An air hose runs from the chest of an astronaut figure over its right shoulder to its backpack. It is decoration, but pets and children will tug at it. Coordinates in mm: x from the figure's axis (right is minus), y to the back, z from the table.

- Chest end: a torso of radius 28 with a 2 wall, which swells below z 68, and a hole 5 wide and 4.2 high at z 70, 32° to the right of the front. The hole runs along y, not square to the wall. The hose needs a visible socket there.
- Backpack end: a round 4.2 hole through a 2 side wall at (-19, 34, 71.5), entered along x.
- Between them it passes a fixed shoulder, a ball of radius 7.7 at (-34.5, 0, 74.5), which it may touch.
- A helmet of radius 47.5, centred at (0, 0, 127), turns above. It must stay clear.
- Fitted last, from outside, with both walls closed.
- 100,000 a year.

As both walls are closed by then, the hose must snap in from outside, and it must bend so that one end can follow the other. That calls for a soft material: TPU, moulded in its final curve with the chest socket in one piece. It also takes cement, which backs up the snap.

Each end has a 4 mm plug and a barb 4.9 mm across. The barb squeezes through the 4.2 mm hole on its tapered nose and then stands 0.35 mm behind the edge above and below. The plug is long enough to leave it just free of the 2 mm wall.

The hose is 5 mm thick and about 90 mm long, with 6.2 mm ferrules at its ends. The socket is an oval, 8 x 12 mm. The hose stays about 8 mm from the helmet. At the shoulder its path runs about 1 mm into the ball's surface, so it lies there under light pressure.

The model, in CadQuery:

```python
"""Right hose."""

import math
import cadquery as cq

TORSO_R, WAIST_Z, SHOULDER_Z = 28, 68, 81.4
BELLY = [(0, 35.5), (11, 37), (20.5, 42), (28, 48), (30.8, 54), (29.5, 61), (TORSO_R, WAIST_Z)]  # radius, height
PACK_W = 38
HOSE_D, FERRULE_D = 5, 6.2
PLUG_D = 4
PLUG_L = 2.55
BARB_D = 4.9
BARB_LAND = 1
BARB_L = 1.3
SOCKET, SOCKET_ANGLE, SOCKET_Z, SOCKET_TOP = (8, 12), 32, 70, 33.6
PACK_PORT = (34, 71.5)  # where each hose enters the backpack
HOSE = [(16.5, -26.4, SOCKET_Z), (23, -24.7, 70.9), (29, -20.8, 73), (35, -14.5, 76), (40, -5, 80), (41.5, 4, 83.5), (39.5, 14, 86.5),
        (35.5, 22.5, 86.2), (31.5, 28.8, 81), (27, 32.8, 74.6), (PACK_W / 2 + 0.15, *PACK_PORT)]
X, Y, Z = cq.Vector(1, 0, 0), cq.Vector(0, 1, 0), cq.Vector(0, 0, 1)


def slope(degrees):
    return math.tan(math.radians(degrees))


def rod(d, start, way, length, draft=0.0):
    """A round pin from start along way. It narrows by the draft, or widens if that is negative."""
    if draft:
        return cq.Solid.makeCone(d / 2, d / 2 - length * slope(draft), length, start, way)
    return cq.Solid.makeCylinder(d / 2, length, start, way)


def torso():
    return (
        cq.Workplane("YZ")
        .spline(BELLY, tangents=[(1, 0), (0, 1)], scale=False)
        .lineTo(TORSO_R, SHOULDER_Z)
        .lineTo(0, SHOULDER_Z)
        .close()
        .revolve(360, (0, 0), (0, 1))
    )


def hose_path():
    return cq.Edge.makeSpline([cq.Vector(*p) for p in HOSE], [cq.Vector(1, 0.15, 0.05).normalized(), X * -1], scale=False)


def make_left_hose():
    """From its oval socket on the chest, over the shoulder to the backpack. A barb at each end snaps through the wall, and is cemented."""
    path = hose_path()
    angle = math.radians(SOCKET_ANGLE)
    out = cq.Vector(math.sin(angle), -math.cos(angle), 0)
    end = path.positionAt(1)

    socket = (
        cq.Workplane(cq.Plane(out * 26 + Z * SOCKET_Z, Z.cross(out), out))
        .placeSketch(cq.Sketch().rect(*SOCKET).vertices().fillet(3.8))
        .extrude(SOCKET_TOP - 26)
        .faces(cq.selectors.DirectionMinMaxSelector(out))
        .edges()
        .fillet(1.8)
    )
    hose = cq.Workplane(cq.Plane(path.positionAt(0), normal=path.tangentAt(0))).circle(HOSE_D / 2).sweep(path)
    part = (
        socket.union(hose)
        .union(rod(FERRULE_D, path.positionAt(0.03), path.tangentAt(0.05), 4))
        .union(rod(FERRULE_D, end, X, 2))
        .cut(torso())
    )
    for start, way in ((out * (TORSO_R + 0.4) + Z * SOCKET_Z, out * -1), (end + X * 0.35, X * -1)):
        ledge = start + way * PLUG_L
        barb = (
            cq.Workplane(obj=rod(PLUG_D, start, way, PLUG_L))
            .union(rod(BARB_D, ledge, way, BARB_LAND))
            .union(rod(BARB_D, ledge + way * BARB_LAND, way, BARB_L, 40))
        )
        part = part.union(barb)
    return part


piece = make_left_hose()

result = piece.mirror("YZ")
```
